Design the wheel of a 50:1 worm drive for a door operator, 50,000 a year. Its mid-plane contains the worm's axis and is taken as zero height.

- Worm: hardened steel, one start, right-hand, normal module 1, pressure angle 14.5°, lead angle 4.85°. Pitch diameter 11.82, outside 13.82, thread 1.1 mm thick at the pitch line. Centres 31 mm apart; 0.2 mm backlash.
- Shaft: steel, with a knurl 12.5 across from -5.5 to 5.5, 12 mm across below it.
- A steel washer, 12 x 18 mm, supports the wheel from below at -7.
- Running torque 6 N m at 42 rpm, both ways, in short runs. At a jam about 20 N m until the controller trips.
- Packed in lithium grease for life; -20 to 50 °C.
- It should be quiet and cheap.

Against hardened steel in grease, acetal runs quietly and costs less than bronze. It is moulded straight onto the knurl, then the 50 teeth are hobbed for accuracy. At 6 N m the knurl's surface sees only 960 N / 432 mm² = 2.2 MPa.

The thin steel thread leaves 3.15 - 1.1 - 0.2 = 1.85 mm for each tooth at the pitch line. The face is 12 mm wide. Running force is 6 / 0.0251 = 239 N; in a jam it is about 800 N. If two teeth share that, their roots see about 60 MPa, close to yield, so the wheel depends on the trip.

Thick plastic would sink and warp. The body is therefore a hub about 19 mm across, a 3 mm web and a thin rim, stiffened by twelve ribs of 1.8 mm on each side, with draft on hub, ribs and rim. The hub is 14 mm long, and its lower face covers the whole washer.

The part in build123d (millimetres):

```python
"""Worm wheel. Helical involute teeth at the worm's lead angle, one pointing along +y; acetal gives under the thread, so that two or three share the load."""

from functools import cache
from math import acos, asin, cos, degrees, pi, radians, sin, tan
from build123d import *

UP = (Align.CENTER, Align.CENTER, Align.MIN)
PLAY = 0.03
TIGHT = 0.03
MODULE, TEETH, PRESSURE, BACKLASH, WORM_PITCH_D = 1, 50, 14.5, 0.2, 11.82
THREAD_T = 1.1  # the steel thread is thin, to leave the acetal teeth thick
LEAD_ANGLE = degrees(asin(MODULE / WORM_PITCH_D))
LEAD = pi * MODULE / cos(radians(LEAD_ANGLE))
TOOTH_T = LEAD - THREAD_T - BACKLASH
WHEEL_PITCH_R = TEETH * LEAD / 2 / pi
FACE, HUB_D, HUB_L, WEB, RIM_IN, WHEEL_RIBS, WHEEL_RIB_T = 12, 19.5, 14, 3, 22.2, 12, 1.8
OUT_D, OUT_END, KEY_W, KEY_L, KEY_DEPTH, KEY_Z = 12, -68, 4, 20, 2.5, -55  # DIN 6885 A 4 x 4 x 20
END_D, END_THREAD, END_DEPTH = OUT_D - 0.005, 4, 10  # the keyed end is 12 h6, tapped M4 to keep a hub on
KNURL_D, KNURL_L, OUT_TOP, TOP_D = 12.5, 11, 8, 11
RING_T, GROOVE_W, GROOVE_D = 1, 1.1, 11.5  # DIN 471
SHIM_T = 1
END_PLAY = 0.3


def polar(r, angle, about=(0, 0)):
    return about[0] + r * cos(radians(angle)), about[1] + r * sin(radians(angle))


DRAFT = 1.5
TOWER_END = -38
CLIP_Z = TOWER_END - END_PLAY - SHIM_T - RING_T


def slope(angle):
    return tan(radians(angle))


def ring(outer, inner, length):
    """A plain bush, washer or spring, standing on z = 0."""
    with BuildPart() as p:
        Cylinder(outer / 2, length, align=UP)
        Cylinder(inner / 2, length, align=UP, mode=Mode.SUBTRACT)
    return p.part


def turned(points):
    """A solid of revolution about Z from (radius, z) corners."""
    with BuildPart() as p:
        with BuildSketch(Plane.XZ):
            Polygon(*points, align=None)
        revolve(axis=Axis.Z)
    return p.part


def cone(d, z, depth, draft):
    """A drafted post or core pin, d across at z, that narrows over depth (upward if positive)."""
    return turned([(0, z), (d / 2, z), (d / 2 - abs(depth) * slope(draft), z + depth), (0, z + depth)])


def drafted(face, z, depth, draft=DRAFT):
    """A wall or pocket that has this outline at z and narrows over depth (upward if positive)."""
    with BuildPart() as p:
        extrude(face, abs(depth), taper=draft)
    return Pos(0, 0, z) * (p.part if depth > 0 else p.part.mirror(Plane.XY))


def drilled(d, z, depth, angle=140):
    """A hole from z over depth (upward if positive) that ends in a drill's point."""
    point = d / 2 / slope(angle / 2) * (1 if depth > 0 else -1)
    return turned([(0, z), (d / 2, z), (d / 2, z + depth), (0, z + depth + point)])


def wheel_body(rim):
    """Hub, web and ribs inside that rim, moulded on the output shaft's knurl."""
    with BuildPart() as p:
        add([rim, *(cone(HUB_D, 0, side * HUB_L / 2, 1) for side in (1, -1))])
        for side in (1, -1):
            with BuildSketch(Plane.XZ) as s:
                Polygon((HUB_D / 2 - 0.2, side * HUB_L), (HUB_D / 2 - 0.1, side * WEB / 2), (RIM_IN, side * WEB / 2), (RIM_IN + 0.3, side * HUB_L), align=None)
                fillet(s.vertices(), 1)
            revolve(axis=Axis.Z, mode=Mode.SUBTRACT)
        with BuildSketch(mode=Mode.PRIVATE) as ribs:
            with PolarLocations(HUB_D / 2 - 1, WHEEL_RIBS):
                Rectangle(RIM_IN + 1.5 - HUB_D / 2, WHEEL_RIB_T, align=(Align.MIN, Align.CENTER))
        add([drafted(rib, 0, side * (FACE / 2 - 1), 1) for rib in ribs.faces() for side in (1, -1)])
    return p.part


@cache
def make_output_shaft():
    """The wheel's seat has a diamond knurl, which is not drawn"""
    end, r, seat, half = END_D / 2, (OUT_D - PLAY) / 2, KNURL_D / 2, KNURL_L / 2
    with BuildPart() as p:
        add(turned([(0, OUT_END), (end - 0.8, OUT_END), (end, OUT_END + 0.8), (end, CLIP_Z), (r, CLIP_Z), (r, -half - 0.5), (seat, -half),
                    (seat, half), (TOP_D / 2, half + 0.75), (TOP_D / 2, OUT_TOP), (0, OUT_TOP)]))
        with Locations((0, 0, CLIP_Z)):
            add(ring(OUT_D + 1, GROOVE_D, GROOVE_W), mode=Mode.SUBTRACT)
        add([cone(END_THREAD, OUT_END, END_DEPTH, 0), drilled(3.3, OUT_END, END_DEPTH + 3), cone(END_THREAD + 1, OUT_END, 1, 30)], mode=Mode.SUBTRACT)
        with BuildSketch(Plane.XZ.offset(OUT_D / 2 - KEY_DEPTH)):
            with Locations((0, KEY_Z)):  # keyway DIN 6885, P9
                SlotOverall(KEY_L, KEY_W - TIGHT, rotation=90)
        extrude(amount=KEY_W, mode=Mode.SUBTRACT)
    return p.part


pressure = radians(PRESSURE)
base = WHEEL_PITCH_R * cos(pressure)
radii = (WHEEL_PITCH_R - 1.25 * MODULE, WHEEL_PITCH_R, WHEEL_PITCH_R + MODULE)
twist = degrees(FACE * slope(LEAD_ANGLE) / WHEEL_PITCH_R)
halves = [degrees(TOOTH_T / 2 / WHEEL_PITCH_R + tan(pressure) - pressure - tan(a) + a) for a in (acos(min(base / r, 1)) for r in radii)]
with BuildSketch(Plane.XY.offset(-FACE / 2)) as teeth:
    with BuildLine():
        for k in range(TEETH):
            mid = 90 - twist / 2 + k * 360 / TEETH
            rise, fall = ([polar(r, mid + side * h) for r, h in zip(radii, halves)] for side in (-1, 1))
            ThreePointArc(*rise)
            Line(rise[2], fall[2])
            ThreePointArc(*fall)
            Line(fall[0], polar(radii[0], mid + 360 / TEETH - halves[0]))
    make_face()

result = wheel_body(Solid.extrude_linear_with_rotation(teeth.sketch.face(), (0, 0, 0), (0, 0, FACE), twist)) - make_output_shaft()
```
